This is the spacer between a stand's column and a sensor guard above the casting table. Zero is the guard's top, on the column's centreline.

The column is 120 mm wide with corners rounded to 8 mm, and so offers a flat face 104 mm wide, for welding. The guard's back face must stand 40 mm in front of it. The guard is 3 mm sheet whose top flange runs back over you; its inside bend ends 6 mm below zero. It is held by two M6 screws, 28 mm left and right and 59 mm down. An M18 sensor sits 24 mm down and projects 15 mm behind the guard. Its cable has to leave downward.

Loads are knocks from castings. Expect spray and warmth. Yearly need: 40.

A short length of rectangular tube standing upright does everything here: its depth sets the 40 mm spacing, and its open bore takes the cable down and out. It is sawn from S235, which welds to the column.

The section is 100 x 40 x 6. At 100 mm wide it stays 2 mm inside the column's flat each side. Its own corners are rounded to 12 mm, so it touches the column over 76 mm, and the upright welds lie in the grooves beside that, with 14 mm of flat each side. The 6 mm wall gives the M6 threads one diameter of engagement, so no nuts are needed inside.

The tube runs from 6 to 70 mm below zero. Its upper end thus stops where the guard's inside bend ends, and the guard can lie flat against it.

A 20 mm hole, 24 mm down, clears the M18 sensor by 1 mm all round. The sensor's tail ends 9 mm inside the bore, with 19 mm left to turn its cable. All holes go through the front wall only.

CAD program (FreeCAD, mm):

```python
"""Angle seat. z counts from the guard's top and x from the column's centreline; y counts from the middle of the tube's depth, 20 mm in front of the column's face, and the guard lies toward -y."""

import FreeCAD as App
import Part
from FreeCAD import Vector

HEAVY_SHEET = 3


def grid(us, vs):
    return [(u, v) for u in us for v in vs]


ANGLE_SEAT_WALL = 6
BEARER = 40
ANGLE_H = 70
ANGLE_SCREWS = grid((-28, 28), [-59])
CHECK_SENSOR_Z = -24
ANGLE_SEAT_W = 100


def prism(start, end, width, height, radius):
    box = Part.makeBox(width, height, end - start, Vector(-width / 2, -height / 2, start))
    corners = [e for e in box.Edges if e.BoundBox.ZLength > 1]
    return box.makeFillet(radius, corners)


def holes(start, end, d, points):
    return [Part.makeCylinder(d / 2, end - start, Vector(x, start, z), Vector(0, 1, 0)) for x, z in points]


def tube(start, end, width, height, wall):
    radius = 2 * wall
    outer = prism(start, end, width, height, radius)
    inner = prism(start, end, width - 2 * wall, height - 2 * wall, radius - wall)
    return outer.cut(inner)


part = tube(-ANGLE_H, -2 * HEAVY_SHEET, ANGLE_SEAT_W, BEARER, ANGLE_SEAT_WALL)
part = part.cut(holes(-BEARER / 2, 0, 6, ANGLE_SCREWS))
part = part.cut(holes(-BEARER / 2, 0, 20, [(0, CHECK_SENSOR_Z)]))

result = part
Part.show(result)
```
